One of the two pivots of a welding gun's frame must leave the frame free sideways, because the other pivot locates it. This bush lines that free pivot. It also has to block stray welding current, which pits steel bearings.

Along the axis, from the housing's outer face:
- Housing: 34 mm bore with a 0.5 mm lead-in, reaching 14.5 mm inward. The bush is fixed in it.
- Journal: hardened steel, 29.85 mm, on a fixed sleeve.
- Fixed steel faces: 3 mm outward and 16.6 mm inward. The housing must be able to shift 1.5 mm either way, with insulation between it and the outward face.
- Radial load 960 N; swing 2.9 degrees, once or more at each weld.
- No greasing. 200 a year.

Swing is small and load is light, so insulation decides the material: phenolic laminate, turned from rod.

The wall is about 2 mm, between a 30 mm bore and a 33.92 mm outside. The bore has 0.15 mm of play on the journal. The outside is a slip fit for bonding, since pressing the bush in would close that bore.

Both lengths come from the sideways float. The flange is 1.5 mm thick, which leaves 1.5 mm of the 3 mm gap free. The body is 15.1 mm long, so its inner end also stops 1.5 mm short of the fixed face there. The flange is 40 mm across and puts laminate between the housing and the fixed steel face.

Bearing pressure is 960 / (30 x 16) = 2 MPa, which needs no grease.

The part in CadQuery (millimetres):

```python
"""Floating bush."""

import cadquery as cq

SIDE_Y = 98  # from the middle of the frame to the inner face of the fixed plate that carries the sleeve
ARM_T = 8
ARM_Y = 79  # from the middle of the frame to the inner face of the swinging plate that holds the housing
BOSS_T = 4
INNER_BORE = 34
LEAD_IN = 0.5
END_PLAY, END_FLOAT = 0.1, 1.5  # each way, at the locating pivot and at this free one
JOURNAL = 30
BUSH_PLAY = 0.08
BUSH_FLANGE = 40
BOSS_GAP = SIDE_Y - ARM_Y - ARM_T - 2 * BOSS_T
THRUST_T = 2
THRUST_SUNK = 1.5
SLEEVE_END = ARM_Y - BOSS_T + THRUST_SUNK - THRUST_T - END_PLAY
JOURNAL_L = SIDE_Y - BOSS_T - SLEEVE_END
FLOATING_BUSH = (BOSS_GAP - END_FLOAT, JOURNAL_L - BOSS_GAP - END_FLOAT)


def bush_section(flange, length):
    b, r, f, c = JOURNAL / 2, (INNER_BORE - BUSH_PLAY) / 2, BUSH_FLANGE / 2, LEAD_IN
    return [(b, -flange), (f - c, -flange), (f, c - flange), (f, 0), (r, 0), (r, length - 2 * c), (r - c, length), (b + c, length), (b, length - c)]


points = bush_section(*FLOATING_BUSH)

result = cq.Workplane("XZ").polyline(points).close().revolve(360, (0, 0), (0, 1))
```
